- Purpose: carry the four circuit boards of a flat antenna under a satellite's deck, and take their heat to the deck.
- Datum: the antenna's middle, seen from Earth.
- The boards with their shields are 240 mm square, centred at x ±122 and y ±122. Each gives off up to 18 W and has connectors at its centre, which pass up through 30 mm holes in the deck.
- M4 screws come through the deck at x ±240 and y 190, −40 and −240. They reach 7 mm past its face, and the boards lie over them.
- A plastic cover, 560 × 520 mm with 20 mm corners, closes over the boards and is bonded round its edge. The air under it must escape in launch, through a deck hole at x 0, y 150.
- Neighbouring antennas leave 580 × 545 mm.
- 5,760 a year.

Four boards bring 72 W with no air to carry it off, so they need metal across their whole area and broad contact with the deck. I use one flat 6061-T6 plate, 560 × 520 mm, milled to outline, with the same 20 mm corners as the cover bonded to it.

Flatness alone doesn't give that contact. The six screws stand in two rows 480 mm apart, and in vacuum a dry joint conducts only close round them: at roughly 0.3 to 0.8 W/K a screw, 72 W would leave the plate 15 to 40 K hotter than the deck. So I bed the plate on the deck in about 0.2 mm of vacuum-grade thermal filler, over its whole face but clear of the holes; at 1 W/mK that layer costs less than 0.1 K. It is a liquid that cures in place, and the screws are tightened while it is wet, so that it fills the hollows between plate and deck. Each antenna takes some 58 cm³ of it, about 0.15 kg. The filler goes on at assembly, so the model below shows only the plate.

Thickness follows from the screws. Past the filler they reach 6.8 mm into the plate, so 8 mm gives them full thread and keeps their tips below the shields. The price is mass: 56 × 52 × 0.8 cm at 2.7 g/cm³ is about 6.3 kg before the holes. Pockets between the screws could save some of that, at the cost of machining and of contact with the deck.

Four 30 mm holes let the connectors through. A 10 mm hole at y 150 vents the space under the cover, which would otherwise hold air at ground pressure and strain its bond.

The part in FreeCAD (millimetres):

```python
"""Heat spreader."""

import FreeCAD as App
import Part
from FreeCAD import Vector


def corners(length, width, x=0, y=0):
    return [(x + i * length / 2, y + j * width / 2) for i in (-1, 1) for j in (-1, 1)]


ARRAY = (560, 520)
SPREADER_T = 8
TILE_PITCH = 244
TILE_PORT = 30
ARRAY_BOLTS, TILE_SPOTS = [(x, y) for x in (-240, 240) for y in (190, -40, -240)], corners(TILE_PITCH, TILE_PITCH)
ARRAY_VENT = (0, 150)


def oblong(width, height, radius, thickness):
    """A centred plate on z = 0 with rounded corners."""
    box = Part.makeBox(width, height, thickness, Vector(-width / 2, -height / 2, 0))
    upright = [e for e in box.Edges if e.BoundBox.ZLength > thickness / 2]
    return box.makeFillet(radius, upright)


def holes(z, spots, diameter, depth):
    """The drillings from the level z down."""
    return [Part.makeCylinder(diameter / 2, depth, Vector(x, y, z - depth)) for x, y in spots]


plate = oblong(*ARRAY, 20, SPREADER_T)  # z = 0 is bedded on the deck in thermal filler, which isn't drawn
plate = plate.cut(
    holes(SPREADER_T, TILE_SPOTS, TILE_PORT, SPREADER_T)
    + holes(SPREADER_T, [ARRAY_VENT], 10, SPREADER_T)  # lets the air out from under the radome
    + holes(SPREADER_T, ARRAY_BOLTS, 4, SPREADER_T)
)

result = plate
Part.show(result)
```
